When its latch is released, the small lid of a test socket has to swing open by itself and stay open. One spring on the hinge pin does this.
- Pin: 1.6 mm diameter. The free length between the lid's two knuckles is 9.2 mm.
- Swing: 100° from shut to open, with some torque left at the open stop.
- Lid weight: allow 1 N·mm about the pin when the lid is level.
- Seat in the base: a groove 3.1 mm left of centre. Its floor passes 1.4 mm from the pin's axis and slopes 45° down towards the front.
- Seat in the lid: a groove 3.1 mm right of centre, its floor also 1.4 mm from the axis. With the lid shut it rises 10° towards the front.
- Air at up to 150 °C, no grease, 10,000 cycles.

A torsion coil round the pin fits the gap between the knuckles and needs no anchor but its two legs. It is wound from 0.4 mm stainless spring wire, which keeps its force in hot air and needs no coating.

The coil has about 11.3 turns at 2.4 mm mean diameter, for a rate near 2.8 N·mm per radian. It is set 25° beyond the open position. That leaves about 1.2 N·mm at the open stop and about 6 N·mm with the lid shut. The shut stress is around 1,100 MPa with the curvature of the coil counted. Five turns would double that and overstress the wire.

Shutting the lid winds the coil tighter, so the bore is checked there: 2.0 mm over a 1.6 mm pin. A pitch of 0.55 mm keeps the turns from rubbing and brings the ends out at the two grooves. The legs are straight, 4 mm on the base and 6.2 mm on the lid.

The model shows the spring wound, with the lid shut. It must be made to its free shape, 125° less wound: 11 turns at about 2.48 mm mean diameter, with the two legs pointing opposite ways.

The model, in CadQuery:

```python
"""Lid spring. A torsion spring about x, which winds tighter as the lid shuts.
Drawn wound, as it sits with the lid shut, not in its free shape"""

from math import cos, radians, sin
import cadquery as cq

WIRE_D = 0.4
COIL_R = 1.2
COIL_PITCH = 0.55
FULL_TURNS = 11
BASE_LEG, BASE_LEG_AT, LID_LEG, LID_LEG_AT = 4, -45, 6.2, 80  # length, and the angle at which it leaves the coil
WRAP = 360 * FULL_TURNS + LID_LEG_AT - BASE_LEG_AT
COIL_L = COIL_PITCH * WRAP / 360


def about(centre, angle, out, along=0):
    """The point (y, z) that lies out from centre at angle, and then along the tangent."""
    c, s = cos(radians(angle)), sin(radians(angle))
    return centre[0] + out * c - along * s, centre[1] + out * s + along * c


BASE_LEG_ENDS = [cq.Vector(-COIL_L / 2, *about((0, 0), BASE_LEG_AT, COIL_R, -run)) for run in (BASE_LEG, 0)]

start = cq.Plane(origin=(-COIL_L / 2, 0, 0), xDir=(0, *about((0, 0), BASE_LEG_AT, 1)), normal=(1, 0, 0))
arcs = WRAP // 120
arc = cq.Wire.makeHelix(COIL_PITCH, COIL_L / arcs, COIL_R).Edges()[0]
helix = cq.Wire.assembleEdges(
    [
        arc.moved(start.location * cq.Location((0, 0, i * COIL_L / arcs), (0, 0, 1), i * WRAP / arcs))
        for i in range(arcs)
    ]
)

spring = (
    cq.Workplane(cq.Plane(origin=BASE_LEG_ENDS[1], normal=BASE_LEG_ENDS[1] - BASE_LEG_ENDS[0]))
    .circle(WIRE_D / 2)
    .sweep(helix, isFrenet=True, transition="transformed")
)
ends = [spring.faces("%PLANE").faces(side).val() for side in ("<X", ">X")]
for end, leg in zip(ends, (BASE_LEG, LID_LEG)):
    spring = spring.union(cq.Workplane(obj=cq.Solid.extrudeLinear(end, end.normalAt() * leg)))

result = spring
```
